This pin rises from a robot into a slot in a cart's plate and then pulls and brakes the cart. Heights are from the robot's top plate. The pin slides in a 25 mm bush from 45 to 56.5 mm, with a 25.1 mm bore below it. The cart's plate lies from 67 to 75 mm, and its slot measures 27 mm fore and aft by 33 mm across.

An 8 mm cross pin, pressed through, lifts it by 30 mm; the cross pin's axis moves from 8 to 38 mm. Lowered, the pin must clear the cart's plate and stay above a deck 13 mm below the datum. The robot may stop 3 mm off along its way and 3 mm aside. Up to 1.5 kN acts fore and aft at the plate. Indoor dust; 2,000 a year.

Length comes from the two ends of the stroke. At 69 mm, with the cross hole 20 mm above the foot, the raised pin stands 87 mm high and its full diameter ends at 77, just above the cart's plate. Lowered, its top is 10 mm under the plate and its foot 1 mm above the deck.

The top 10 mm is a cone down to 14 mm. In a 27 mm slot that forgives 6.5 mm fore and aft, twice the stopping error.

The load acts about 20 mm above the bush's middle, so the pin bends by 30 N m: roughly 20 MPa at 25 mm diameter. Strength is easy; wear on the slot's edge and in the bush decides the material. I turn it from 16MnCr5 bar, drill the cross hole, case-harden and grind to 24.94 mm, which leaves 0.06 mm of play in the bush.

The part in FreeCAD (millimetres):

```python
"""Coupling pin. Its foot is at z = 0: 18 above the top of the robot's top plate when raised, 12 below it when lowered."""

import FreeCAD as App
import Part
from FreeCAD import Vector

UP = Vector(0, 0, 1)
PIN_D = 25
PIN_L = 69
CROSS_PIN_D = 8
CROSS_PIN_Z = 20


def turned(profile):
    """A profile of (radius, z) corners, revolved about z."""
    points = [Vector(r, 0, z) for r, z in profile]
    face = Part.Face(Part.makePolygon(points + points[:1]))
    return face.revolve(Vector(0, 0, 0), UP, 360)


PIN_PROFILE = [(0, 0), (PIN_D / 2 - 1.03, 0), (PIN_D / 2 - 0.03, 1), (PIN_D / 2 - 0.03, PIN_L - 10), (7, PIN_L), (0, PIN_L)]  # 0.06 of play in the bush

pin = turned(PIN_PROFILE)
cross_hole = Part.makeCylinder(CROSS_PIN_D / 2, PIN_D, Vector(-PIN_D / 2, 0, CROSS_PIN_Z), Vector(1, 0, 0))

result = pin.cut(cross_hole)
Part.show(result)
```
